Four spacing rings per robot, 1,600 a year, all for one 40 mm hollow shaft in the wrist. They set how deep its bevel gear meshes, and take up what is left at the other end of the stack.

Each ring lies against the inner ring of a ball bearing, 40 × 52 × 7. That inner ring's face reaches out to 45.9 mm diameter; the outer ring begins at 46.1 mm, turns separately and must not be touched. The nominal gap is 0.5 mm. The fitter chooses the thickness at assembly until the gears have 0.02 mm of backlash, so we need a graded set with the same outline. Thrust from the gear is about 0.6 kN. They run in grease, and any burr would upset the setting.

What counts here is the thickness, and no machining gives that as well as bought precision strip. I cut the rings from stainless 304 strip by laser. One cutting program serves every thickness in the set, with no punch to pay for. Tumbling takes off the burrs.

The bore is 40.2 mm, a free slide on the shaft. The outside is 45 mm, so the ring stays on the bearing's inner race and clear of the outer one by 0.55 mm all round. That leaves a band 2.4 mm wide with 321 mm² of area. The bevel gear's shoulder is only 43.2 mm in diameter and covers 199 mm² of it, so 0.6 kN presses there with 3 MPa, far too little to squeeze it thinner.

The part in build123d (millimetres):

```python
"""Tube shim."""

from build123d import *

SHIM_T = 0.5
TUBE_BEARING = (40, 52, 7)
TUBE_SHIM_D = 45


def outline(points, plane=Plane.XY, corner=0.0):
    with BuildSketch(plane) as sketch:
        Polygon(*points, align=None)
        if corner:
            fillet(sketch.vertices(), corner)
    return sketch.sketch


def turned(profile, plane=Plane.XY, mode=Mode.ADD):
    """Revolves a profile of (diameter, z) about the plane's normal."""
    half = outline([(d / 2, z) for d, z in profile], Plane(plane.location * Plane.XZ.location))
    revolve(half, Axis(plane.origin, plane.z_dir), mode=mode)


def ring(bore, outside, z0, z1, edge=0.0):
    """Profile of a ring, with chamfered edges if edge is given."""
    if not edge:
        return [(bore, z0), (outside, z0), (outside, z1), (bore, z1)]
    return [(bore, z0 + edge), (bore + 2 * edge, z0), (outside - 2 * edge, z0), (outside, z0 + edge),
            (outside, z1 - edge), (outside - 2 * edge, z1), (bore + 2 * edge, z1), (bore, z1 - edge)]


profile = ring(TUBE_BEARING[0] + 0.2, TUBE_SHIM_D, 0, SHIM_T)

with BuildPart() as piece:
    turned(profile)

result = piece.part
```
